- Hinge pin of a walking robot's ankle.
- Fork: two aluminium cheeks, 28.2 mm apart, each with a 12 mm seat 3 deep. An M4 screw along the axis pulls them together; they must not pinch the foot.
- Foot: a hub 26 wide with a 1 mm washer at each side. It turns 45 degrees either way on two needle bearings without inner rings, 12 bore and 10 wide, centred 8 to either side of the middle.
- Loads: 3.6 kN from a push rod, 8.4 off the middle, and 1 kN at the middle, at every hard landing.
- Dry rooms, greased bearings.
- 600 a year.

The needles have no inner ring, so the pin is their track. That asks for bearing steel: 100Cr6, turned, hardened to 60 HRC and ground to 11.99 mm.

It also has to be a spacer. At 34.2 mm it fills both seats and the gap between them, so the screw clamps the cheeks against its ends and the washers keep their 0.2 mm of play. The screw needs a way through, and a 5 mm bore clears M4 at little cost in strength.

The rod pulls almost in line with one bearing, which then takes 4.2 kN. The nearer cheek carries 3.3 kN of the total, 7.6 mm from that bearing's middle: 25 N m over a section modulus of 165 mm3, or about 150 MPa. Chamfers of 0.5 mm lead the ends into seats and needles.

CAD program (build123d, mm):

```python
"""Ankle pin."""

import math
from build123d import *

LEG_X = 10  # middle of the foot's hub along the pin; it cancels out of the length
LEAD = 0.5  # lead-in chamfers
RACE = 0.01  # off the ground pins that needles run on
WASHER, END_PLAY = 1, 0.1
ANKLE_SEAT = 3
ANKLE_HUB = 26


def closed(runs):
    """A face from points and three-point arcs, joined by lines."""
    edges = [Edge.make_three_point_arc(*r) for r in runs if len(r) == 3]
    edges += [Edge.make_line(a[-1], b[0]) for a, b in zip(runs, runs[1:] + runs[:1]) if (a[-1] - b[0]).length > 1e-6]
    face = Face(Wire(edges))
    return face if face.normal_at().Z > 0 else -face


def outline(*corners):
    """A polygon; a third number rounds that corner."""
    points, runs = [Vector(c[0], c[1]) for c in corners], []
    for k, (corner, p) in enumerate(zip(corners, points)):
        if len(corner) == 2:
            runs.append([p])
            continue
        a, b = (points[k - 1] - p).normalized(), (points[(k + 1) % len(points)] - p).normalized()
        r, half = corner[2], math.acos(a.dot(b)) / 2
        runs.append([p + a * (r / math.tan(half)), p + (a + b).normalized() * (r / math.sin(half) - r), p + b * (r / math.tan(half))])
    return closed(runs)


def turned(*profile, at=(Location(),), mode=Mode.ADD):
    """Revolves a profile of (r, z) about the z axis of each place."""
    solid = revolve(Plane.XZ * outline(*profile), Axis.Z, mode=Mode.PRIVATE).solid()
    copies = [solid.moved(place) for place in at]
    if mode != Mode.PRIVATE:
        add(copies, mode=mode)
    return copies[0]


ANKLE_FORK = (LEG_X - ANKLE_HUB / 2 - WASHER - END_PLAY, LEG_X + ANKLE_HUB / 2 + WASHER + END_PLAY)
d = 12
bore = 5
length = ANKLE_FORK[1] - ANKLE_FORK[0] + 2 * ANKLE_SEAT

r, end = (d - RACE) / 2, length / 2
with BuildPart() as piece:
    turned((bore / 2, -end), (r - LEAD, -end), (r, LEAD - end), (r, end - LEAD), (r - LEAD, end), (bore / 2, end))

result = piece.part
```
